Two mirrored jaws on a flying harvester hold a sawn, upright tree. Design one plate that serves as either when turned over.

Datum: the stem's axis, seen from above, with the jaws closed on a 60 mm stem. The jaw pivots at (−160, 85) mm on a 20 mm pin in a bush 23 mm outside. An actuator pulls or pushes on a 10 mm pin at (−232, 170), along y, with 4 kN. A cross link keeps the jaws in step through a 12 mm pin: at (−191.9, 76.5) on one jaw and (−137.1, −61.3) on the other, which is (−137.1, 61.3) on the plate before it is turned over.

The jaws work in planes 17 mm apart, with the 6 mm link between them. A tube rim, 231 to 236 mm across, supports the root from 0.5 mm below.

Stems measure 40 to 200 mm and must sit on the axis. Swung out by 38°, the open jaws must leave a passage 228 mm across free. Trees weigh up to 140 kg, in bark, resin and frost. 24 a year.

Friction decides this part. On a 60 mm stem the actuator's 4 kN acts at 72 mm and the stem at 181 mm, so a jaw presses with 1.6 kN. The two flanks of its 90° vee then carry 2.2 kN between them. Four smooth flanks at a friction of 0.2 hold 0.9 kN, and the tree weighs 1.4 kN.

The vee must therefore bite. It is ground from both faces to a 60° edge with a 1 mm land, and 6 mm gullets every 10 mm leave teeth. How well they hold in frozen wood has to be tested.

Wear steel keeps the edge. A 10 mm plate leaves 7 mm between the jaws for the link. The outline is laser cut and the holes are reamed in a jig. Both link holes are in every jaw, so one plate fits either side.

The flanks are curved, because straight ones on a swinging jaw would push other stem sizes off the axis. The root is hollowed behind the heel to clear the open passage.

CAD program (build123d, mm):

```python
"""Jaw. Both flanks are toothed and ground to an edge that sinks through the bark, so that the stem hangs on end grain."""

import math
from collections import namedtuple
from build123d import *

def sin(a):
    return math.sin(math.radians(a))


def cos(a):
    return math.cos(math.radians(a))


def polar(r, a, *z):
    return (r * cos(a), r * sin(a), *z)


UP, DOWN = (0, 0, 1), (0, 0, -1)
STEM_R = 30
PASSAGE = 228
JAW_PIVOT = (-160, 85)
JAW_TAIL = (-232, 170)
JAW_T = 10
JAW_VEE = 90
JAW_THROAT = 12
JAW_EDGE = 60
JAW_LAND = 1
TOOTH_PITCH, GULLET_D = 10, 6
TOE_RUN_OUT, HEEL_RUN_OUT = [(8, -150)], [(-56, 30), (-140, 20)]  # the root is hollowed behind the heel, so that the open jaw leaves the passage free
CRANK = 33
CRANK_ANGLES = (195, -46)
SYNC_PIN = 12
SYNC_EYE = 22
BUSH_WALL = 1.5
JAW_PIN = 20
JAW_CRANKS = [(JAW_PIVOT[0] + CRANK * cos(a), JAW_PIVOT[1] + CRANK * sin(a)) for a in CRANK_ANGLES]
Bore = namedtuple("Bore", "at along d depth tap thread sink ream", defaults=(0, 0, 0, False))


def cut_bores(bores):
    """Drills, taps, reams and countersinks the part that is being built."""
    tools = []
    for b in bores:
        plane = Plane(b.at, z_dir=b.along)
        half = [(0, -1), (max(b.sink, b.tap, b.d) / 2, -1)]
        if b.sink:
            half += [(b.sink / 2, 0), (b.d / 2, (b.sink - b.d) / 2)]
        if b.tap:
            half += [(b.tap / 2, b.thread)] + [(b.d / 2, b.thread)] * (b.depth > b.thread)
        if b.depth > b.thread:
            half += [(b.d / 2, b.depth)]
        outline = Wire.make_polygon([(r, 0, z) for r, z in half + [(0, b.depth)]])
        tools.append(plane * Solid.revolve(Face(outline), 360, Axis.Z))
    add(tools, mode=Mode.SUBTRACT)


def rounds(points, d, mode=Mode.SUBTRACT):
    """Circles in the sketch that is being drawn."""
    with Locations(*points):
        Circle(d / 2, mode=mode)


JAW_BORES = [Bore((*p, JAW_T), DOWN, d, JAW_T, ream=True) for p, d in [(JAW_PIVOT, JAW_PIN + 2 * BUSH_WALL), (JAW_TAIL, 10.1)] + [(p, SYNC_PIN) for p in JAW_CRANKS]]
JAW_WAY = 90 - math.degrees(math.atan2(JAW_PIVOT[1], -JAW_PIVOT[0]))  # the way in which the vee leaves the stem
JAW_BEVEL, TOE, HEEL = (JAW_T - JAW_LAND) / 2, -1, 1


def flank(radius, side):
    """The point of the toe's or the heel's flank that touches a stem of this radius on the tool's axis."""
    opened = math.degrees((radius - STEM_R) / sin(JAW_VEE / 2) / math.hypot(*JAW_PIVOT))
    return Vector(JAW_PIVOT) + (Vector(polar(radius, JAW_WAY + side * (90 - JAW_VEE / 2))) - Vector(JAW_PIVOT)).rotate(Axis.Z, -opened)


def jaw_edge():
    """The vee, drawn on past the toe and the heel. Its flanks are curved so that every stem is seated on the axis."""
    apex = Vector(polar(STEM_R / sin(JAW_VEE / 2), JAW_WAY))
    with BuildLine() as edge:
        for side, beyond in ((TOE, TOE_RUN_OUT), (HEEL, HEEL_RUN_OUT)):
            throat = Line(apex, flank(STEM_R, side))
            curve = TangentArc(throat @ 1, flank(PASSAGE / 2, side), tangent=throat % 1)
            for point in beyond:
                curve = TangentArc(curve @ 1, point, tangent=curve % 1)
        fillet(edge.vertices().sort_by_distance(apex)[0], JAW_THROAT)
    return Wire(edge.edges())


def jaw_vee():
    """The room inside the vee."""
    edge = jaw_edge()
    return Sketch([Face(Wire([*edge.edges(), Edge.make_line(edge @ 1, edge @ 0)]))])


def gullets():
    """A tooth stands where each flank meets the stem."""
    edge, places = jaw_edge(), []
    for side, count in ((TOE, 12), (HEEL, 3)):
        start = edge.param_at_point(flank(STEM_R, side)) * edge.length
        way = math.copysign(1, edge.param_at_point(flank(PASSAGE / 2, side)) * edge.length - start)
        places += [edge @ ((start + way * TOOTH_PITCH * (k - 0.5)) / edge.length) for k in range(count + 1)]
    return places


def jaw_outline():
    (x, y), tip = JAW_TAIL, flank(PASSAGE / 2, TOE)
    with BuildSketch() as sketch:
        with BuildLine():
            Polyline((-140, 42), (-80, 26), (0, -60), tip - Vector(6, 0), tip + Vector(13, -2))
            ThreePointArc(tip + Vector(13, -2), (58, -40), (50, 34))
            ThreePointArc((50, 34), (36, 56), (12, 67))
            Polyline((12, 67), (-105, 80), (-140, 106), (-152, y + 5), (x, y + 13), (x, y - 13), (-188, y - 21), (-186, 100), (-186, 68), (-140, 42))
        make_face()
        rounds([JAW_TAIL], 26, Mode.ADD)
        rounds(JAW_CRANKS[:1], SYNC_EYE, Mode.ADD)
        add(jaw_vee(), mode=Mode.SUBTRACT)
        rounds(gullets(), GULLET_D)
    return sketch.sketch


with BuildPart() as part:
    extrude(jaw_outline(), JAW_T, dir=UP)
    bevel = extrude(Pos(0, 0, JAW_T - JAW_BEVEL) * jaw_vee(), JAW_BEVEL + 0.2, dir=UP, taper=JAW_EDGE / 2 - 90, mode=Mode.SUBTRACT)
    mirror(bevel, Plane.XY.offset(JAW_T / 2), mode=Mode.SUBTRACT)
    cut_bores(JAW_BORES)

result = part.part
```
